Twenty sprung contact fingers have to hang from the head of a gas breaker pole and pass 1250 A up into a flat terminal. This piece holds them. The datum is the terminal's face; sizes run down from it.

- An M12 stud with a 12.45 mm pilot clamps it, its lock washer bearing 8 mm below the face.
- Fingers are 4 mm thick. Their heels bear at radius 27, from 34.1 to 45.9 mm down; below that their inner sides run at radius 30.4, to 69 mm down.
- The fingers need even spacing at 63 to 68 mm down. With the moving contact away, their tips may close in by 1 mm at most.
- A nozzle 41.6 mm across rises inside it to 11 mm below the face, and hot gas must escape sideways. The nozzle's barb is 43 mm across at 68.3 mm down and tapers to 41.6 mm at 65.3 mm.
- Chamber wall: radius 41.
- 3,000 a year.

A cup fits this job: its floor is clamped, its wall carries current and the nozzle rises inside. Copper ETP is extruded hot to a cup, which wastes less than boring bar, then turned, milled and silvered.

The 46 mm bore clears the 41.6 mm nozzle by 2.2 mm a side, and the barb in its mouth by 1.8 mm. The wall is 58 mm outside, with a groove of 54 mm diameter for the heels. The groove leaves 628 mm², or 2.0 A/mm². Four 16 mm vents let the gas out and leave about 600 mm².

At the lower rim a comb, 65 mm across and 5 thick, has twenty slots of 4.4 mm, so each finger has 0.2 mm a side. The slots' 1.6 mm corner rounds also stop the fingers: with the moving contact gone, their tips close in by only 0.6 mm. The bore's mouth is chamfered.

The model, in build123d:

```python
"""Carrier. A vented cup with a groove for the fingers' heels, and a comb that spaces them and stops their tips.

z runs up from the comb's lower rim; the terminal's face is at z = 68.
"""

from build123d import *

CARRIER_D, CARRIER_BORE, CARRIER_L, CARRIER_DEPTH, CARRIER_HOLE, CUP_ROUND = 58, 46, 68, 60, 12.5, 3
VENT_D, VENT_Z = 16, 49
COMB_D, COMB_T, SLOT_W, SLOT_FLOOR, SLOT_R = 65, 5, 4.4, 29.1, 1.6
HEEL_D, HEEL_FROM, HEEL_TO = 54, 22, 34
FINGERS = 20
FINGER_IN = 30.4
ON_BASE = (Align.CENTER, Align.CENTER, Align.MIN)


def along_x(x, y, z):
    return Plane((x, y, z), x_dir=(0, 0, 1), z_dir=(1, 0, 0)).location


FLIP = Rot(180, 0, 0)


def ring(bore, outside, height, z=0):
    with BuildPart(mode=Mode.PRIVATE) as part:
        with BuildSketch(Plane.XY.offset(z)):
            Circle(outside / 2)
            Circle(bore / 2, mode=Mode.SUBTRACT)
        extrude(amount=height)
    return part.part


def groove(inner_d, outer_d, width, z):
    add(ring(inner_d, outer_d, width, z), mode=Mode.SUBTRACT)


with BuildPart() as carrier:
    Cylinder(COMB_D / 2, COMB_T, align=ON_BASE)
    with PolarLocations(SLOT_FLOOR, FINGERS):
        Box(COMB_D, SLOT_W, COMB_T, align=(Align.MIN, Align.CENTER, Align.MIN), mode=Mode.SUBTRACT)
    fillet([e for e in carrier.edges().filter_by(Axis.Z) if e.center().length < FINGER_IN], SLOT_R)
    Cylinder(CARRIER_D / 2, CARRIER_L, align=ON_BASE)
    fillet(carrier.edges().sort_by(Axis.Z)[-1], CUP_ROUND)
    groove(HEEL_D, CARRIER_D, HEEL_TO - HEEL_FROM, HEEL_FROM)
    with Locations(FLIP):
        CounterSinkHole(CARRIER_BORE / 2, CARRIER_BORE / 2 + 1, CARRIER_DEPTH, counter_sink_angle=90)
    Hole(CARRIER_HOLE / 2)
    with Locations([Rot(0, 0, turn) * along_x(0, 0, VENT_Z) for turn in (45, -45)]):
        Hole(VENT_D / 2)

result = carrier.part
```
